- Passes the load of an incubator's lower door bracket into the thin base of the case. The bracket must come off to remove the door.
- Datum: floor, middle of the case front; x right, y back, z up, in mm.
- Above: the base, 2 mm sheet, underside at z 53.
- Below: the bracket, top face at z 43, rear end at y 118. Two M6 bolts come up through it at x 279, y 35 and 105, and reach 8 mm past its top face.
- Room: a nut's corner at x 264.8; the base's bends start at x 295.2 and y 4.8.
- Door weight: 20 kg, 196 N, at y -40.
- Open door pushed against its stop: 150 N, 546 mm from the pivot, puts 150 x 546 / 70 = 1.2 kN sideways on each bolt.
- Damp floor, cleaning water.
- 400 needed a year.

The bolts need thread that the base can't give: 2 mm of sheet holds two turns of M6. A 10 mm block fills the gap between bracket and base and takes the full 8 mm of bolt, with 2 mm to spare before the tip would meet the sheet.

It is a 110 mm length sawn from 25 x 10 mm flat bar of 304 stainless, drilled and tapped M6 in two places, then welded to the base. 304 welds well and stands cleaning water. At 400 a year, bar needs no tooling.

The width of 25 mm fits between the nut and the base's side bend. The block runs back to y 118, level with the bracket's end. The door's weight tips the bracket about that end, so the front bolt pulls with 196 x 158 / 83 = 373 N while the bracket's tail presses up on solid metal. The front end, at y 8, clears the base's front bend.

The part in CadQuery (millimetres):

```python
"""Hinge block."""

import cadquery as cq

HEAVY = 2
THICK = 8
SKIRT = 35
BASE = 55
ARM_X = 279
ARM_END = 118
ARM_Z = SKIRT + THICK
LOWER_SCREWS = [(ARM_X, y) for y in (35, 105)]

BLOCK = (25, (8, ARM_END), (ARM_Z, BASE - HEAVY))  # width, spans in y and z

width, (y0, y1), (z0, z1) = BLOCK
result = (
    cq.Workplane("XY", origin=(0, 0, z0))
    .center(ARM_X, (y0 + y1) / 2)
    .rect(width, y1 - y0)
    .extrude(z1 - z0)
    .cut(
        cq.Workplane("XY", origin=(0, 0, z0))
        .pushPoints(LOWER_SCREWS)
        .circle(6 / 2)  # M6
        .extrude(z1 - z0)
    )
)
```
